The height of a welding table is set by sliding its inner legs. This part is the fixed outer half of a main leg.

- Its top meets the underside of a cross tube. Two gussets, 60 apart, hold its sides.
- The inner leg is 50 square and 576 long, with 13 mm cross holes every 50, from 132.5 to 532.5 above its lower end.
- The top moves through 300 in steps of 50. At its lowest, 3 mm under the last step, the inner leg goes in completely. A lock nut wider than the leg starts 5 below the leg's end.
- Two M12 bolts hold each setting. Under each head an 18 mm bush presses the inner leg sideways with 10 kN; the bolt's nut sits on the opposite face.
- Load: 3.5 kN down, and a push of 200 N at the floor, which is 450 below this part's lower end at the highest setting.

A 60 x 60 x 4 tube fits between the gussets and leaves a 52 bore, so the inner leg slides with 2 of play. It is S235, sawn to 577. That swallows the 576 leg and stops short of the lock nut. The inside seam must be scarfed off for the leg to pass.

Three cross holes stand at 30, 130 and 230 from the lower end. Most settings use the outer two, 200 apart, where the push adds at most 200 x 680 / 200 = 680 N against a clamp of 10 kN. The two lowest settings have to use the upper two, only 100 apart, where it adds up to 200 x 430 / 100 = 860 N.

In the near wall the holes are opened to 18.5. The bush then reaches the inner leg and presses it on the far wall, where the 13 mm holes leave a seat for weld nuts.

CAD program (OpenSCAD, mm):

```openscad
// Main sleeve.

$fn = 96;

WORK_HEIGHT = 950;
SLAT_THICK = 15;
TUBE_HOLE = 13;
TUBE = 60;
TUBE_RADIUS = 8;
WALL = 4;
BUSH_PLAY = 0.5;
STUD_RISE = 18;
CROSS_DROP = 60;
CLAMP_BUSH = 18;
MAIN_SLEEVE_Z = 250;
BOLT_EDGE = 30;
BOLT_SPAN = 200;
SLAT_Z = WORK_HEIGHT - SLAT_THICK;
BEAM_Z = SLAT_Z - STUD_RISE;
CROSS_Z = BEAM_Z - CROSS_DROP;
MAIN_SLEEVE_LENGTH = CROSS_Z - TUBE / 2 - MAIN_SLEEVE_Z;
SLEEVE_HOLES = [for (k = [0 : 2]) BOLT_EDGE + k * BOLT_SPAN / 2];

eps = 0.01;

// A length of hollow section standing on z = 0, cross-drilled along y for M12 bolts.
module square_tube(size, length, holes = []) {
    difference() {
        linear_extrude(length)
            difference() {
                offset(r = TUBE_RADIUS)
                    square(size - 2 * TUBE_RADIUS, center = true);
                offset(r = TUBE_RADIUS - WALL)
                    square(size - 2 * TUBE_RADIUS, center = true);
            }
        for (z = holes)
            translate([0, 0, z])
                rotate([90, 0, 0])
                    cylinder(d = TUBE_HOLE, h = size + 2 * eps, center = true);
    }
}

difference() {
    square_tube(TUBE, MAIN_SLEEVE_LENGTH, SLEEVE_HOLES);
    // clamp bush holes, through the front wall only
    for (z = SLEEVE_HOLES)
        translate([0, -TUBE / 2 - eps, z])
            rotate([-90, 0, 0])
                cylinder(d = CLAMP_BUSH + BUSH_PLAY, h = WALL + 2 * eps);
}
```
